In each track drive of a small robot, this pinion passes the gear motor's torque to the wheel shaft's gear.

- Motor shaft: 6 mm, with a flat 2.5 from its axis. Datum: where the flat begins, z toward the shaft's end at 6.0.
- Mating gear: aluminium, 45 teeth, module 0.8, 20 degrees, from z = 0.5 to 5.5, its axis 28 mm away. It floats 0.15 each way along z with the wheel shaft's end play.
- The wheel must turn 1.8 times slower than the motor shaft.
- Worst torque at the pinion is 1.39 N m, when an overload ring at the wheel slips; either direction.
- Speed 288 rpm, greased, -40 to 55 °C.
- Free room: 12 mm radius, z = -0.8 to 7.6.
- Need: 600 a year.

Ratio and centre distance fix the teeth: 45 / 1.8 = 25, and 0.8 × (25 + 45) / 2 = 28 mm. The pitch circle is 20 mm and the tips reach 21.6.

At 1.39 N m the teeth carry 139 N. With a form factor of 0.34, bending is 139 / (5 × 0.8 × 0.34) = 102 MPa, low for 42CrMo4. Steel is chosen mainly for wear, since each pinion tooth meets the gear 1.8 times as often as a gear tooth does.

The blank is turned and its teeth are hobbed, thinned by 0.06 for backlash. At 5.6 wide it overlaps the gear by 0.5 on one side and 0.1 on the other. When the gear floats 0.15 toward the motor shaft's end, the contact shortens by 0.05 to 4.95 mm, and bending rises by only 1%, to 103 MPa.

The bore is 6.05 with a flat at 2.525. The flat passes the torque, and the small gap holds retaining compound.

The part in FreeCAD (millimetres):

```python
"""Drive pinion."""

import math
import FreeCAD as App
import Part
from FreeCAD import Vector

MODULE = 0.8
PINION_TEETH = 25
BACKLASH = 0.06
MOTOR_SHAFT = 6
MOTOR_FLAT = 2.5
GEAR_W = 5
PINION_W, PINION_BORE = GEAR_W + 0.6, (MOTOR_SHAFT + 0.05, MOTOR_FLAT + 0.025)  # room for retaining compound


def flatted(length, d, *flats):
    """A round with flats at these signed distances along u."""
    shape = Part.makeCylinder(d / 2, length)
    for u in flats:
        corner = Vector(u + math.copysign(d / 2, u) - d / 2, -d / 2, 0)
        shape = shape.cut(Part.makeBox(d, d, length, corner))
    return shape


def gear_outline(teeth):
    """Involute teeth of 20 degrees; the first lies on u."""
    pitch = MODULE * teeth / 2
    base, tip, root = pitch * math.cos(math.radians(20)), pitch + MODULE, pitch - 1.25 * MODULE
    involute = lambda r: math.sqrt((r / base) ** 2 - 1) - math.acos(base / r)
    half = lambda r: (math.pi * MODULE / 2 - BACKLASH) / (2 * pitch) + involute(pitch) - involute(max(r, base))
    at = lambda r, a: Vector(r * math.cos(a), r * math.sin(a), 0)
    foot, edges = root + 0.35 * MODULE, []
    flank, toe = (foot, pitch - 0.2 * MODULE, tip), half(foot) + 0.22 * MODULE / root
    for k in range(teeth):
        a, b = (2 * math.pi * n / teeth for n in (k, k + 1))
        edges += [Part.makeLine(at(root, a - toe), at(foot, a - half(foot))),
                  Part.Arc(*(at(r, a - half(r)) for r in flank)).toShape(),
                  Part.makeLine(at(tip, a - half(tip)), at(tip, a + half(tip))),
                  Part.Arc(*(at(r, a + half(r)) for r in reversed(flank))).toShape(),
                  Part.makeLine(at(foot, a + half(foot)), at(root, a + toe)),
                  Part.makeLine(at(root, a + toe), at(root, b - toe))]
    return Part.Face(Part.Wire(edges))


teeth = PINION_TEETH
width = PINION_W
bore = flatted(width, *PINION_BORE)

gear = gear_outline(teeth).extrude(Vector(0, 0, width))

result = gear.cut(bore)
Part.show(result)
```
